Where a servo's lead leaves the case, something has to keep tugs and bends away from the solder joints. The datum is the wires' middle line at the case's outer face.

- Lead: three wires side by side, each 1.5 mm across.
- The case wall is 1 mm thick. Its notch is 5.75 mm wide and runs from 1.35 mm below the wires to the seam, 2.7 mm above; the other case half closes it.
- Inside, two ribs stand 1.05 mm behind the wall, with a 5.2 mm gap for the wires.
- A circuit board lies 4.7 mm above the wires.
- The lead is bent in any direction as the robot moves.
- It is threaded on the lead before the case is closed, and needs no tools.

60,000 a year.

The lead bends at the wall, so the part must be soft and still unable to pass the notch. TPE gives both, and it can be injection moulded.

The neck is 5.7 mm wide and 4.05 high, filling the notch up to the seam, so the closed case traps it. An inner flange, 1 mm thick, overlaps the notch by 1.2 mm all round and stops a pull. The flange is 8.1 mm wide, so it also rests on the ribs beyond their 5.2 mm gap and can't be pushed in. It reaches 3.9 mm above the wires, short of the board.

Outside, a 7 x 4.2 mm collar covers the notch's width. From it a 4 mm nose tapers to 6 x 3.2 mm, which spreads the bend over some length.

One slot, 4.5 x 1.3 mm, takes all three wires. It squeezes the 1.5 mm insulation by 0.2 mm; how much pull that grip holds must be tested.

The part in FreeCAD (millimetres):

```python
"""Strain relief. Its origin is where the lead passes the case's outer face."""

import math

import FreeCAD as App
import Part
from FreeCAD import Vector

REAR_SEAM_Z = 11
WALL = 1
RELIEF_W, RELIEF_H, COLLAR_L, NOSE_L, NOSE_W, NOSE_H = 7, 4.2, 1.3, 4, 6, 3.2
RELIEF_Z = 8.3
RELIEF_NECK, NECK_DROP, RELIEF_PLAY = 5.7, 1.35, 0.05  # the neck's width, and how far it reaches past the wires' middle
NOTCH_H = REAR_SEAM_Z - RELIEF_Z + NECK_DROP
WIRE_D, WIRE_GRIP, RELIEF_FLANGE = 1.5, 0.2, 1.2  # the relief's slot squeezes the lead; its inner flange overlaps the notch all round


def rounded_rectangle(x, z, width, height, radius):
    """Wire across the lead at x, centred on height z."""
    dy, dz = width / 2 - radius, height / 2 - radius
    corners = []
    for i, (cy, cz) in enumerate(((dy, z + dz), (-dy, z + dz), (-dy, z - dz), (dy, z - dz))):
        angles = [math.radians(90 * i + a) for a in (0, 45, 90)]
        corners.append([Vector(x, cy + radius * math.cos(a), cz + radius * math.sin(a)) for a in angles])
    edges = []
    for i, corner in enumerate(corners):
        edges.append(Part.Arc(*corner).toShape())
        edges.append(Part.LineSegment(corner[2], corners[(i + 1) % 4][0]).toShape())
    return Part.Wire(edges)


inside, neck_z = -WALL - RELIEF_PLAY, NOTCH_H / 2 - NECK_DROP

# inner flange, neck and collar; the neck fills the notch up to the seam
solids = []
for x, length, z, width, height in ((inside - WALL, WALL, neck_z, RELIEF_NECK + 2 * RELIEF_FLANGE, NOTCH_H + 2 * RELIEF_FLANGE),
                                    (inside, -inside, neck_z, RELIEF_NECK, NOTCH_H), (0, COLLAR_L, 0, RELIEF_W, RELIEF_H)):
    profile = Part.Face(rounded_rectangle(x, z, width, height, 0.3))
    solids.append(profile.extrude(Vector(length, 0, 0)))

nose = Part.makeLoft([rounded_rectangle(x, 0, width, height, 0.6)
                      for x, width, height in ((COLLAR_L, RELIEF_W - 0.4, RELIEF_H - 0.6), (COLLAR_L + NOSE_L, NOSE_W, NOSE_H))], True)
relief = solids[0].multiFuse(solids[1:] + [nose]).removeSplitter()

slot_r = (WIRE_D - WIRE_GRIP) / 2
slot_y = 3 * WIRE_D / 2 - slot_r
slot_x = -(COLLAR_L + NOSE_L)
a, b = Vector(slot_x, -slot_y, -slot_r), Vector(slot_x, slot_y, -slot_r)
c, d = Vector(slot_x, slot_y, slot_r), Vector(slot_x, -slot_y, slot_r)
slot = Part.Face(Part.Wire([
    Part.LineSegment(a, b).toShape(),
    Part.Arc(b, Vector(slot_x, slot_y + slot_r, 0), c).toShape(),
    Part.LineSegment(c, d).toShape(),
    Part.Arc(d, Vector(slot_x, -slot_y - slot_r, 0), a).toShape(),
]))
relief = relief.cut(slot.extrude(Vector(2 * (COLLAR_L + NOSE_L), 0, 0))).removeSplitter()

result = relief
Part.show(result)
```
